- Covers the pump's outlet at the top of a pool robot's tail and lets the jet pass.
- Coordinates in mm: x from the centre plane, y rearward from the front axle, z up from the floor.
- The jet is 56 across. It leaves at y 334, z 173, and rises rearward at 40° to the horizontal.
- Chassis posts for 4 mm screws from below: tops at (±112, 303, 229) and (±78, 326, 251).
- The lid's two arms move beside it; their inner edges run from x 126 at y 336 to x 117 at y 369.
- The lid's window ends ahead of it, at y 304 in the middle and y 289 at x 99.
- The body's top line is at z 272 here, and its tail ends at y 369.
- Full sun, pool water, knocks against walls.
- Yearly need: 30,000.

At y 369 the jet's axis has climbed to z 173 + 35 × tan 40° = 202, and its upper edge to about z 238. The hood's rear skirt, which hangs down to z 226, would stand in its way. An arch is therefore cut through the skirt up to z 259. It is more than 120 mm wide at the jet's height and leaves about 20 mm above the water.

The hood is ASA for the sun, injection moulded, with a 2.8 mm wall that follows the body's top. Only the rear has a skirt. The front and sides end as plain edges. The lid's arms need about 0.6 mm beside these to swing freely, so each side edge runs parallel to its arm, down to x 116.4 at y 369. If it came in to x 116.4 only 2 mm further back, the gap would shrink to 0.1 mm at the tail, less than mouldings of this size vary, and the arms could rub.

Four bosses hang from the skin onto the chassis posts. The screws come from below, so no heads show and no water pockets form on top. A sunk panel at the front has 13 slots, and each flank has one more.

CAD program (CadQuery, mm):

```python
"""Outlet hood."""

import math
import cadquery as cq

SIDES = (-1, 1)
FAR = 500  # beyond the robot
PILOT_D = 3.1
BOSS_D = 8.4
DECK = [(-40, 215, 2, 23, 44, 56), (-22, 225, 2, 23, 47, 59), (5, 238, 1, 23, 52, 66), (40, 251, 2, 23, 59, 76), (100, 263, 8, 23, 68, 87),
        (160, 269, 14, 23, 73, 92), (230, 272, 16, 22, 78, 97), (300, 272, 17, 19, 80, 100), (375, 271, 18, 13, 72, 95)]
WALL = 2.8
WINDOW_REAR = [(131, 288), (99, 289, 10), (80, 298, 10), (0, 304, 500)]
ARM_EDGE = [(126, 336, 200), (117, 369)]
VENT = [(70, 296), (54, 314, 25), (0, 320, 300)]
FLANK_VENT = [(95, 311, 1), (90, 354, 1), (82, 354, 1), (86, 318, 1)]
TAIL_Y = 369
HOOD_SKIRT_Z, JET_W, JET_ARCH_Z = 226, 66, 259
VENT_PITCH, VENT_DEEP = 7.5, 3
HOOD_SCREWS = [(s * x, y, z) for s in SIDES for x, y, z in ((112, 303, 229), (78, 326, 251))]


def whole(half):
    """An outline from its right half."""
    return [*half, *((-x, *rest) for x, *rest in half[::-1] if x)]


def turns(corners):
    """Each corner with its radius and the directions in and out of it."""
    points = [cq.Vector(c[0], c[1]) for c in corners]
    return [(p, c[2] if len(c) > 2 else 0, (p - points[k - 1]).normalized(), (points[(k + 1) % len(points)] - p).normalized())
            for k, (p, c) in enumerate(zip(points, corners))]


def grown(corners, amount):
    """An outline offset outward."""
    amount *= math.copysign(1, sum(a[0] * b[1] - a[1] * b[0] for a, b in zip(corners, [*corners[1:], corners[0]])))
    out = []
    for p, radius, before, after in turns(corners):
        q = p + (before + after).cross(cq.Vector(0, 0, 1)) * (amount / (1 + before.dot(after)))
        out.append((q.x, q.y, radius and max(radius + amount * math.copysign(1, before.cross(after).z), 0.5)))
    return out


def outline(corners, plane, offset):
    """A closed wire from corners (u, v) or (u, v, radius)."""
    ends = []
    for p, radius, before, after in turns(corners):
        half = before.getAngle(after) / 2
        ends.append((p - before * (radius * math.tan(half)), p + after * (radius * math.tan(half)),
                     p + (after - before).normalized() * (radius * (1 / math.cos(half) - 1)) if radius * half > 1e-6 else None))
    last = ends[-1][1]
    sketch = cq.Workplane(plane).workplane(offset=offset).moveTo(last.x, last.y)
    for start, end, middle in ends:
        sketch = sketch.lineTo(start.x, start.y)
        if middle is not None:
            sketch = sketch.threePointArc((middle.x, middle.y), (end.x, end.y))
    return sketch.close()


def prism(corners, start=-FAR, end=FAR, draft=0.0, plane="XY"):
    """An outline drawn from start to end along the plane's normal; draft narrows it toward the end."""
    first = outline(corners, plane, start)
    if not draft:
        return first.extrude(end - start)
    last = outline(grown(corners, -abs(end - start) * math.tan(math.radians(draft))), plane, end)
    return cq.Workplane(obj=cq.Solid.makeLoft([first.val(), last.val()], True))


def peg(at, d, start, end, draft=1.0):
    """A round boss or hole, of diameter d at start; draft narrows it toward the end."""
    length = end - start
    return cq.Workplane(obj=cq.Solid.makeCone(d / 2, d / 2 - length * math.tan(math.radians(draft)), length, cq.Vector(*at, start)))


def boss(at, seat, root):
    return peg(at, BOSS_D, seat, root, -1)


def pilot(at, seat, floor):
    """The hole for a thread-forming screw."""
    return peg(at, PILOT_D + 0.1, seat, floor, 0.5)


def curve(knots, values):
    """A natural cubic spline through one column of a table."""
    h = [b - a for a, b in zip(knots, knots[1:])]
    rate = [(b - a) / d for a, b, d in zip(values, values[1:], h)]
    bend = [0.0] * len(knots)
    for _ in range(30):
        for i in range(1, len(h)):
            bend[i] = (6 * (rate[i] - rate[i - 1]) - h[i - 1] * bend[i - 1] - h[i] * bend[i + 1]) / (2 * (h[i - 1] + h[i]))

    def value(t):
        i = min(max(sum(knot <= t for knot in knots) - 1, 0), len(h) - 1)
        a, b = knots[i + 1] - t, t - knots[i]
        return (bend[i] * a**3 + bend[i + 1] * b**3) / (6 * h[i]) + (values[i] / h[i] - bend[i] * h[i] / 6) * a + (values[i + 1] / h[i] - bend[i + 1] * h[i] / 6) * b

    return value


REARWARD = "XZ"  # sketches (x, z); along its normal, y counts negative
DECK_CURVES = [curve([row[0] for row in DECK], column) for column in list(zip(*DECK))[1:]]


def deck_z(x, y):
    top, step, crown, band, foot = (c(y) for c in DECK_CURVES)
    t = (abs(x) - band) / (foot - band)
    ramp = (math.log1p(math.exp(16 * t)) - math.log1p(math.exp(16 * t - 16))) / 16  # a straight flank, blended at top and foot
    return top - crown * (x / 150) ** 2 - step * ramp


def deck(depth=0.0):
    """All that lies deeper than depth under the top skin."""

    def stations(y):
        band, foot = DECK_CURVES[3](y), DECK_CURVES[4](y)
        half = [band * 0.35, band * 0.62, *(band + (foot - band) * t for t in (-0.7, -0.35, -0.15, 0, 0.15, 0.35, 0.65, 0.85, 1, 1.15, 1.35, 1.7)),
                128, 155, 205]
        return [-x for x in half[::-1]] + [0] + half

    sections = []
    for k in range(19):
        y, points = DECK[0][0] + 25 * k, []
        for x in stations(y):
            across, along = deck_z(x + 0.5, y) - deck_z(x - 0.5, y), deck_z(x, y + 0.5) - deck_z(x, y - 0.5)
            drop = depth * math.hypot(1, across, along) / (1 + across**2)
            points.append((x + across * drop, deck_z(x, y) - drop))
        section = (
            cq.Workplane("XZ", origin=(0, y, 0))
            .spline(points, parameters=stations(160))
            .lineTo(points[-1][0], 100)
            .lineTo(points[0][0], 100)
            .close()
        )
        sections.append(section.val())
    return cq.Workplane(obj=cq.Solid.makeLoft(sections))


def hood_plan(inset=0.0):
    """The outlet hood's outline; with an inset, the room behind its skirt."""
    front = [(min(x, WINDOW_REAR[0][0] - 0.8), y + 3.2, *r) for x, y, *r in WINDOW_REAR[::-1]] if not inset else [(140, 270)]
    sides = [(x - 0.6, y, *r) for x, y, *r in ARM_EDGE] if not inset else [(140, TAIL_Y)]
    plan = prism(whole([*front, *sides]), 200, 280)  # parallel to the lid's arms right to the tail
    tail = whole([(150, TAIL_Y - 200 - inset), (150, TAIL_Y - inset)])
    return plan.intersect(prism(tail, HOOD_SKIRT_Z - 30, 281, 1))


def jet_arch(behind=8):
    return prism(whole([(JET_W + 10, 200), (JET_W - 4, JET_ARCH_Z, 14)]), 8 - TAIL_Y, -TAIL_Y - behind, plane=REARWARD)


above_skirt = cq.Workplane(origin=(0, 0, HOOD_SKIRT_Z)).box(2 * FAR, 2 * FAR, FAR, centered=(True, True, False))
vent_floor = prism(grown(whole(VENT), 2.4), 250, 280, -1).cut(deck(VENT_DEEP + 2.2))
room = deck(WALL).intersect(hood_plan(WALL)).cut(vent_floor)
vent_recess = prism(whole(VENT), 250, 280, -1).cut(deck(VENT_DEEP))
vent_slots = (
    cq.Workplane(origin=(0, 0, 250))
    .pushPoints([(k * VENT_PITCH, 313 - k * k / 11) for k in range(-6, 7)])
    .rect(VENT_PITCH - 2, 6)
    .extrude(30)
)

hood = deck().intersect(hood_plan()).intersect(above_skirt).cut(room).cut(vent_recess).cut(vent_slots)
for s in SIDES:
    hood = hood.cut(prism([(s * x, y, r) for x, y, r in FLANK_VENT]))

# The arch over the jet and the bosses
hood = hood.cut(jet_arch())
under_skin = deck(WALL / 2)
for x, y, z in HOOD_SCREWS:
    hood = hood.union(boss((x, y), z, 280).intersect(under_skin)).cut(pilot((x, y), z, z + 11))

result = hood
```
